A robot arm's turning base has an end stop: a dog on the turntable runs in a groove of the fixed lid. We need the cushion between the dog and the land that ends the groove. Radii are from the turning axis, angles from the land's middle.

- Groove: radii 36 to 42 mm, 4.3 mm deep. The land's flank is at 4.5°, with corners rounded 1.6 mm.
- Dog: radii 36.4 to 41.6 mm. It must first touch the cushion at 22.5°.
- A bay of the same depth opens off the groove: 7 mm wide, round-ended, centred on radius 43.5 mm from 10° to 17°.
- The turntable passes 5.3 mm above the groove's floor.
- Load: 0.92 kN from the stalled drive, and a rare crash of 6 J.
- The cushion must stay put without tools or glue. The land's other side is a mirror image and takes the same part.
- Indoors, dry. 600 a year.

The cushion must take 6 J in the 18° between land and dog, which is 12.3 mm at the middle radius. Rubber would squash flat under 0.92 kN; on 6 × 5 mm that is 31 MPa. I choose polyurethane of 60 Shore D. I estimate that the crash squeezes it by about half, still to be tested.

It is milled from plate, since 600 a year don't pay for a mould. The body fills the groove's width and has the same 1.6 mm corners. At 5 mm thick it stays 0.3 mm below the turntable, which shuts it in.

An ear 2.5 mm wide at 15° reaches into the bay. Its tip is at 47.2 mm where the bay ends at 47, so it is nipped by 0.2 mm and holds the body in place. The rest of the bay stays empty, because polyurethane hardly changes volume and must bulge somewhere. Both faces are alike, so the part turned over fits the other side.

The part in build123d (millimetres):

```python
"""Turn buffer. Polyurethane of 60 Shore D; the land's middle lies on X."""

from math import cos, radians, sin
from build123d import *

def circle_of(count, d, start=0.0):
    return [(d / 2 * cos(radians(start + k * 360 / count)), d / 2 * sin(radians(start + k * 360 / count))) for k in range(count)]


BASE_TRAVEL, BASE_OVERRUN = 150, 1
GROOVE_R = (36, 42)
GROOVE_CORNER = 1.6
DOG_HALF = 6.5
BUFFER_ARC, BUFFER_EAR_AT, BUFFER_T, BUFFER_EAR_W, BUFFER_SQUEEZE = 18, 15, 5, 2.5, 0.2  # degrees, degrees, then mm
BAY_R = 43.5
BAY_W = 7
LAND_HALF = 180 - BASE_TRAVEL - BASE_OVERRUN - DOG_HALF - BUFFER_ARC


def sector(radii, angles, corner):
    """Part of a ring, with its corners rounded."""
    rim = lambda r, angle: circle_of(1, 2 * r, angle)[0]
    with BuildSketch() as shape:
        with BuildLine():
            for r in radii:
                ThreePointArc(rim(r, angles[0]), rim(r, sum(angles) / 2), rim(r, angles[1]))
            for angle in angles:
                Line(rim(radii[0], angle), rim(radii[1], angle))
        make_face()
        fillet(shape.vertices(), corner)
    return shape.sketch


ear_tip = BAY_R + BAY_W / 2 + BUFFER_SQUEEZE
with BuildPart() as buffer:
    with BuildSketch() as plan:
        add(sector(GROOVE_R, (LAND_HALF, LAND_HALF + BUFFER_ARC), GROOVE_CORNER))
        with PolarLocations((GROOVE_R[0] + ear_tip) / 2 + 1, 1, BUFFER_EAR_AT):
            SlotOverall(ear_tip - GROOVE_R[0] - 2, BUFFER_EAR_W)
        fillet(plan.vertices().sort_by_distance((*circle_of(1, 2 * GROOVE_R[1], BUFFER_EAR_AT)[0], 0))[:2], GROOVE_CORNER)
    extrude(amount=BUFFER_T / 2, both=True)

result = buffer.part
```
